This is one of two upright plates that carry the deck of a welding turntable for 20,000 kg work. Positions are from the middle of its lower edge, seen from outside.

- It stands on a flat base and holds the deck's underside 542 mm above it.
- Load: half of 20,000 kg of work and about 700 kg of table, deck and drive, so 102 kN downward.
- The bearing race on the deck is 560 mm across, centred over the frame.
- Two inner ribs, 85 mm wide, meet it at x = ±155. Two cabinet bars lie on its outer face at x = ±110, and a small cable arm at x = 274, 105 mm up.
- M6 screws hold two cable clips at (247, 179) and (280, 278), and an earth lead at (235, 88).
- Shackles near both upper corners lift the bare frame and lash the machine, at most 1,050 kg.
- Spatter and grinding dust reach it.
- 60 a year.

The plate is a short, wide column with a few small attachments, so one flat laser-cut piece of S355 does it. It is welded into the frame, relieved and painted.

It measures 630 x 542 x 15.88 mm. The length reaches 35 mm past the race at each end. Across the two shackle holes 566 mm of width remain: 102,000 / (566 x 15.88) = 11 MPa. Even without its ribs, and hinged at both edges, the plate would buckle only at about 148 MPa (slenderness 542 / 4.58 = 118).

The shackle holes are 32 mm, 540 mm apart and 482 mm up. Each leaves 29 mm to the plate's end. If one hole took the whole machine, 10.3 kN over two such planes is 10,300 / (2 x 29 x 15.88) = 11 MPa in shear.

The three M6 holes are tapped straight through, since the plate is thick enough to need no nuts.

The model, in OpenSCAD:

```openscad
// Front side plate.

$fn = 96;

PLATE_T = 15.88;
SIDE_L = 630;
SIDE_H = 542;
SHACKLE_D = 32;
SHACKLE_PITCH = 540;
SHACKLE_Z = 498;
CAB_Z = 24;
BOND_AT = [-50, 80];
FRAME_BOND_X = 235;
CLIP_REACH = 18;
MOTOR_CABLE_X = 265;
MOTOR_CLIPS_AT = [[MOTOR_CABLE_X, 195, 0], [292, 280, -50]];  // the cable's x, height and slant; heights here are from the base plate's underside, PLATE_T below this plate's lower edge
eps = 0.1;

function polar(radius, angle) = radius * [cos(angle), sin(angle)];

MOTOR_CLIP_SCREWS = [for (c = MOTOR_CLIPS_AT) [c[0], c[1]] + polar(-CLIP_REACH, c[2])];
FRAME_BOND_AT = [FRAME_BOND_X, CAB_Z + BOND_AT[1]];
SIDE_TAPS = [for (p = concat(MOTOR_CLIP_SCREWS, [FRAME_BOND_AT])) p - [0, PLATE_T]];

module hole(r) {
    translate([0, 0, -eps])
        cylinder(h = PLATE_T + 2 * eps, r = r);
}

module side_plate() {
    difference() {
        translate([-SIDE_L / 2, 0, 0])
            cube([SIDE_L, SIDE_H, PLATE_T]);
        // to lift the plate and the welded frame, and to lash the machine
        for (side = [-1, 1])
            translate([side * SHACKLE_PITCH / 2, SHACKLE_Z - PLATE_T, 0])
                hole(SHACKLE_D / 2);
    }
}

difference() {
    side_plate();
    // M6 for the motor cable's clips and the earth lead
    for (p = SIDE_TAPS)
        translate(p)
            hole(3);
}
```
